Used tips have to be pushed off 96 cones at the end of each run, and this part does the pushing.

Datum: centre of the cylinder block's underside, where the part rests when idle. The cones stand on an 8 x 12 grid at 9 mm pitch. Their shafts are 5.6 mm in diameter, with a 7 mm flange in the first 1.5 mm under the block. The tips' rims stand 12 mm below the block and are at least 7 mm across.

Four rods at (±59, ±26) move the part 6 mm down, and springs bring it back. Each rod ends in an M5 thread 9.5 mm long, which starts at the datum plane. The springs take up to 58 N in all.

A tip needs 6 N to come free. Keep the stripping force under 300 N in total. Stay within the block's 130 x 84 mm. The part is wiped with 70% ethanol. Quantity: 400 a year.

Pushing all tips at once would take 96 × 6 = 576 N, nearly twice the limit. So the underside has steps. The middle four columns are met first, after 0.5 mm of travel, the next four after 1.25 mm and the outer four after 2 mm. Each group takes 32 × 6 = 192 N, and even the last is pushed 4 mm.

The plate is 126 x 76 mm, milled from 6061-T6 and anodised. It is 11.5 mm thick in the middle and 10 mm at the ends, enough for the rods' 9.5 mm threads.

Holes of 6 mm clear the shafts by 0.2 mm all round and still catch the rims. From above they widen to 7.5 mm, 7 mm deep, so the plate can rest against the block over the flanges.

The threads lie close to the ends, with 1.5 mm of wall. I accept this, as no rod carries more than about 63 N.

The part in CadQuery (millimetres):

```python
"""Ejector plate. The datum, the centre of the block's underside, is at (0, 0, 318) here; z points up."""

import cadquery as cq

PITCH = 9
COLUMNS = 12
ROWS = 8
EJECTOR_Z = 306.5
BLOCK_Z = 318

plate = (
    cq.Workplane("XY", origin=(0, 0, EJECTOR_Z + 1.5))
    .box(2 * 63, 2 * 38, BLOCK_Z - EJECTOR_Z - 1.5, centered=(True, True, False))
    .edges("|Z")
    .fillet(2)
)

for k in (0, 1):  # steps strip four columns at a time
    low = EJECTOR_Z + 0.75 * k
    step = cq.Workplane("XY", origin=(0, 0, low)).box(
        2 * (2 + 2 * k) * PITCH, 2 * 38, BLOCK_Z - low, centered=(True, True, False)
    )
    plate = plate.union(step)

plate = (
    plate.faces(">Z")
    .workplane(origin=(0, 0, BLOCK_Z))
    .rarray(PITCH, PITCH, COLUMNS, ROWS)
    .cboreHole(6, 7.5, 7)  # clear of the nozzles' flanges
)

# push rods
plate = (
    plate.faces(">Z")
    .workplane(origin=(0, 0, BLOCK_Z))
    .rect(2 * 59, 2 * 26, forConstruction=True)
    .vertices()
    .hole(5)
)

result = plate
```
